Design the thread that clamps two plastic cover halves together at each of eight M4 screws on an outdoor robot; that makes 2,400 a year. From the screw's vertical axis, the pocket in the lower cover is a slot 12.5 mm wide and 2.8 high. It starts 5 mm inboard and opens through a 3.5 mm wall whose outer face is 8 mm outboard; at the four corner screws that face slants across the slot, from 12 to 6 mm outboard. Two upright ribs, 1.6 thick and 8.7 apart, flank the axis; the slot notches them, and beyond it they run whole to 9 mm inboard. The screw is tightened to about 0.5 N m and undone often, and a worn thread must be replaceable from outside, with nothing dropping out while the cover is off.

Repeated use outdoors asks for a steel thread that does not rust, so this is 304 sheet, laser-cut and tapped. At 2.5 mm it nearly fills the 2.8 slot and gives M4 over three turns.

The body is 12 mm wide and reaches from 5 inboard to 6.5 outboard, which leaves it 1.5 inside the straight walls; at the slanting ones, one rounded corner comes about flush. At 0.5 N m the screw pulls about 0.5 / (0.2 × 0.004) = 625 N. The plate bears on both ribs and the wall, some 55 mm², so the plastic sees about 11 MPa.

A tongue 8.4 mm wide passes between the ribs. Its barbs measure 9.4 across, spread the ribs and snap behind their ends, with 0.1 to 0.2 mm to spare. The tapered tip leads it in. The shoulders at 5 mm stop against the uncut ribs and so place the thread under the screw.

CAD program (CadQuery, mm):

```python
"""Nut plate."""

import cadquery as cq

NUT_PLATE_W, NUT_PLATE_T, NUT_PLATE_OUT, NUT_PLATE_IN = 12, 2.5, 6.5, 5
NUT_TONGUE_L, NUT_TONGUE_W, NUT_BARB = 6.2, 8.4, 0.5  # its barbs spread two ribs and snap behind them

tip, tongue = -NUT_PLATE_IN - NUT_TONGUE_L, NUT_TONGUE_W / 2
half = [(-NUT_PLATE_IN, tongue), (tip + 2, tongue), (tip + 2, tongue + NUT_BARB), (tip, tongue - 0.5)]
barbed_tongue = (
    cq.Workplane("XY")
    .polyline([*half, *[(u, -v) for u, v in half[::-1]]])
    .close()
    .extrude(NUT_PLATE_T)
)

plate = (
    cq.Workplane("XY", origin=(-NUT_PLATE_IN, 0, 0))
    .box(NUT_PLATE_OUT + NUT_PLATE_IN, NUT_PLATE_W, NUT_PLATE_T, centered=(False, True, False))
    .edges("|Z and >X")
    .fillet(1)
    .edges("|Z and <X")
    .chamfer(0.5)
    .union(barbed_tongue)
    .faces(">Z")
    .workplane(origin=(0, 0, 0))
    .hole(4)  # M4
)

result = plate
```
